Behind two removable covers, the left side of a kitchen machine needs a frame that ties front, back and top together and still lets a fitter reach in. Positions are y/z from the front face and the floor; the outer face lies at x = 1 mm.

- Outline: 1/105, 1/829, 388/1225, 878/1225, 878/105.
- Front and back sheets join the upright edges. A 1 mm cap covers the slope and the top as far as y 595, its outer face on the outline.
- The machine's floor sheet has a 20 mm rim, welded inside the bottom edge from z 105 to 125. Behind y 595 the side of the cabinet above laps 10 mm down over the outer face and is welded to it.
- The lower cover spans z 105 to 590, the upper one z 625 to 1190. Each seals on foam tape 22 mm wide around its opening.
- M4 cover screws at y 28 and 862 for z 212, 570 and 650; also at 28/802, 413/1175 and 862/1175. They must hold with no access from inside.
- Splashing water outside; hands reach through the openings.
- Make 300 a year.

I cut the frame from one 1 mm sheet of stainless 304, fold it and brush it. One piece keeps both openings and all nine screw points in register without a welding jig.

The lower opening is 800 x 415 mm. The upper one is as wide, with its front corner cut to follow the slope. At least 33 mm of sheet is left around them, enough for the 22 mm tape, and a 110 mm band between them ties front to back.

Flanges 13 mm wide turn inward at the front and back above the floor's rim, at the slope, and at the top as far as the cap reaches. Behind the cap the top edge stays flat, and the cabinet's side stiffens it. They take spot welds and stiffen what would otherwise be a limp window frame. Those under the cap sit 1 mm low, so the cap lies on the outline.

The screw points are 5.4 mm holes for self-clinching M4 nuts of hardened stainless steel; softer ones wouldn't clinch in 304. Long cut edges are broken by 0.2 mm for the fitter's hands.

CAD program (CadQuery, mm):

```python
"""Left frame."""

import cadquery as cq

SHEET = 1
BEND_R = 1.5
FLANGE, RELIEF = 13, 1  # folded edges lap for the spot welds and stiffen the sheet; the slit at each end is welded shut
EDGE_BREAK, LONG_EDGE = 0.2, 20  # brushed off both sides of the outer sheets' long cut edges; screw holes stay square
CLINCH = {4: (5.4, 7.9, 2), 5: (6.4, 8.7, 2), 6: (8.7, 11, 4)}  # self-clinching nuts: hole, body, height
DEPTH = 880
BASE_Z = 105
FLOOR_Z = 125
TOP_Z = 1225
BACK_Y = DEPTH - 2 * SHEET
CHEEK_KNEE_Z = 828
CHEEK_TOP_Y = 388
SCREW_YS = (28, 862)
LOWER_SCREWS = [(y, z) for y in SCREW_YS for z in (212, 570)]
LEFT_SCREWS = [(SCREW_YS[0], 650), (SCREW_YS[1], 650), (SCREW_YS[0], 802), (413, 1175), (SCREW_YS[1], 1175)]
LOWER_WINDOW = (45, 845, 140, 555)
LEFT_WINDOW = [(45, 665), (845, 665), (845, 1160), (380, 1160), (45, 817)]
CABINET_Y = 595


def side(x):
    """Workplane (y, z) that looks to the right."""
    return cq.Workplane("YZ", origin=(x, 0, 0))


def flange(sheet, start, end, inset=0, trim=0):
    """Folds a flange to the right on the sheet, which lies left of start to end (y, z).
    Inset sinks it under a sheet that it carries; trim shortens it at both ends."""
    start, end = cq.Vector(SHEET, *start), cq.Vector(SHEET, *end)
    along, length = (end - start).normalized(), (end - start).Length - 2 * trim
    section = cq.Plane(origin=(start + end) * 0.5, xDir=cq.Vector(1, 0, 0).cross(along), normal=along)
    bend = BEND_R + SHEET
    root = inset + bend + RELIEF
    relief = (
        cq.Workplane(section)
        .polyline([(-SHEET, 0), (root, 0), (root, SHEET), (-SHEET, SHEET)])
        .close()
        .extrude(length / 2 + RELIEF, both=True)
    )
    fold = (
        cq.Workplane(section)
        .moveTo(inset, FLANGE)
        .lineTo(inset, bend)
        .tangentArcPoint((inset + bend, 0), relative=False)
        .lineTo(root, 0)
        .lineTo(root, SHEET)
        .lineTo(inset + bend, SHEET)
        .tangentArcPoint((inset + SHEET, bend), relative=False)
        .lineTo(inset + SHEET, FLANGE)
        .close()
        .extrude(length / 2, both=True)
    )
    return sheet.cut(relief).union(fold)


def break_edges(sheet, thick, size, longer=LONG_EDGE):
    """Chamfers the long cut edges of the sheet."""
    return (
        sheet.faces()
        .filter(lambda face: 2 * face.Area() < thick * sum(edge.Length() for edge in face.Edges()))
        .edges()
        .filter(lambda edge: edge.geomType() == "LINE" and edge.Length() > longer)
        .chamfer(size)
    )


CHEEK_EDGE = [(SHEET, CHEEK_KNEE_Z + SHEET), (CHEEK_TOP_Y, TOP_Z)]
CHEEK_TOP = [(CABINET_Y, TOP_Z), (CHEEK_TOP_Y, TOP_Z), (0, CHEEK_KNEE_Z)]
FLANGE_TRIM = 5

y0, y1, z0, z1 = LOWER_WINDOW
lower_window = (
    side(SHEET)
    .center((y0 + y1) / 2, (z0 + z1) / 2)
    .rect(y1 - y0, z1 - z0)
    .extrude(SHEET)
    .edges("|X")
    .fillet(10)
)
left_window = side(SHEET).polyline(LEFT_WINDOW).close().extrude(SHEET)
holes = side(SHEET).pushPoints(LOWER_SCREWS + LEFT_SCREWS).circle(CLINCH[4][0] / 2).extrude(SHEET)

frame = (
    side(SHEET)
    .polyline([(SHEET, BASE_Z), *CHEEK_EDGE, (BACK_Y, TOP_Z), (BACK_Y, BASE_Z)])
    .close()
    .extrude(SHEET)
    .cut(lower_window)
    .cut(left_window)
    .cut(holes)
)
for edge in (((BACK_Y, FLOOR_Z), (BACK_Y, TOP_Z)), ((SHEET, CHEEK_KNEE_Z - 2), (SHEET, FLOOR_Z))):
    frame = flange(frame, *edge, trim=FLANGE_TRIM)
for edge in zip(CHEEK_TOP, CHEEK_TOP[1:]):
    frame = flange(frame, *edge, inset=SHEET, trim=2 * FLANGE_TRIM)

result = break_edges(frame, SHEET, EDGE_BREAK)
```
